- Behind each tuning nut of a drum there is a space in the lug. This part fills it, so that the nut stays in its seat when the rod is out and does not rattle when the drum is struck.
- Datum: the rod's axis, 16 mm above the drum's wall, and the back face of the nut's flange.
- The flange is 7.4 mm high and 9.6 mm wide.
- The pocket reaches 9 mm back from the flange and is 10 mm wide at the axis, widening toward the wall. Its roof is 4 mm above the axis; its open side is closed by the wall.
- A 5.5 mm threaded rod runs through the nut and up to 7.7 mm beyond it.
- The nut must still be able to tilt a little.
- It is pushed in by hand from the open side.
- 48,000 a year.

Silence and a little give for the tilting nut both call for rubber. EPDM stands damp and age, and at 48,000 a year a many-cavity press mould pays.

The block is 9.4 mm long for a 9 mm space, so it goes in squeezed by 0.4 mm and keeps pressing the nut home. It is 19.7 mm high: it stands on the drum's wall and reaches 3.7 mm above the rod's axis, level with the flange and 0.3 mm under the roof. The wall therefore keeps it in, without glue. At 9.6 mm wide it slides into the 10 mm pocket.

The rod's hole runs right through, 6.4 mm at the nut and 6 mm at the back, so a 5.5 mm rod passes without rubbing. The sides have 1° of draft from the wide face at the nut, where the mould parts.

The model, in CadQuery:

```python
"""Nut retainer. A rubber block that stands on the wrap and keeps a swivel nut in its seat, and quiet.

The origin is on the rod's axis at the back of the nut's flange; X points down to the wall, Z along the rod toward the nut.
"""

import cadquery as cq

SHELL_R = 175.5
WRAP_T = 0.5
WRAP_R = SHELL_R + WRAP_T
ROD_R = 192
LUG_AXIS = ROD_R - WRAP_R
LUG_POCKET = (19, 31)
LUG_ROOM = 10
SWIVEL_FLANGE = (7.4, 9.6, 1.5)
SWIVEL_T = 3
RETAINER_L, RETAINER_BORE = LUG_POCKET[1] - LUG_POCKET[0] - SWIVEL_T + 0.4, 6  # squeezed in behind the nut

height = LUG_AXIS + SWIVEL_FLANGE[0] / 2
plan = cq.Sketch().rect(height, LUG_ROOM - 0.4).vertices().fillet(1.5)
bore = (
    cq.Workplane("XZ")
    .polyline([
        (0, 0),
        (RETAINER_BORE / 2 + 0.2, 0),
        (RETAINER_BORE / 2, -RETAINER_L),
        (0, -RETAINER_L),
    ])
    .close()
    .revolve(360, (0, 0, 0), (0, 1, 0))
)
block = (
    cq.Workplane("XY", origin=(LUG_AXIS - height / 2, 0, 0))
    .placeSketch(plan)
    .extrude(-RETAINER_L, taper=1)
    .cut(bore)
)

result = block
```
